Four feet, one on each end of two level skid tubes, are all that a 39 kg drone should stand on. Each goes on a carbon tube of 22 mm outside diameter, carries about 96 N standing and up to 215 N in a landing, and must hold the tube's axis high enough that a metal fitting at mid-skid, which reaches 15 mm below that axis, stays clear while the drone stands. It meets concrete, wet grass, sun and frost, should not slip or come off in flight, and has to be replaceable by hand. A year's build takes 320.

A foot that grips, softens the touch and stays on without fasteners is a job for rubber. EPDM stands sun, water and cold, and a simple mould pays at 320 a year.

The outside diameter of 38 mm puts the tube's axis 19 mm up, so the fitting at mid-skid has 4 mm of air before the skid bends under the drone's weight. The wall is 8.3 mm thick, enough to wear for a long time and to take up stones.

The bore is 21.4 mm, 0.6 mm smaller than the tube, and 49 mm deep. That long, tight grip holds the cap in flight, yet it can be twisted off by hand. A floor of 7 mm covers the tube's cut end.

The outer end is rounded to 10 mm, so it slides over grass and does not dig in, and the mouth to 2 mm. Two shallow grooves run round the cap near its mouth.

The part in build123d (millimetres):

```python
"""Skid cap. Its mouth is at z = 0."""

from build123d import *

SKID_D = 22
SKID_CAP, SKID_CAP_DEPTH, SKID_CAP_GROOVES, SKID_CAP_GRIP = (38, 56), 49, (8, 17), 0.6


def corner_at(sketch, *points):
    return [sketch.vertices().sort_by_distance((*p, 0))[0] for p in points]


radius, length = SKID_CAP[0] / 2, SKID_CAP[1]
with BuildPart() as cap:
    with BuildSketch(Plane.XZ) as half:
        Rectangle(radius, length, align=(Align.MIN, Align.MIN))
        fillet(corner_at(half, (radius, length)), 10)
        fillet(corner_at(half, (radius, 0)), 2)
        Rectangle((SKID_D - SKID_CAP_GRIP) / 2, SKID_CAP_DEPTH, align=(Align.MIN, Align.MIN), mode=Mode.SUBTRACT)
        with Locations([(radius + 0.5, z) for z in SKID_CAP_GROOVES]):
            Circle(2, mode=Mode.SUBTRACT)
    revolve(axis=Axis.Z)

result = cap.part
```
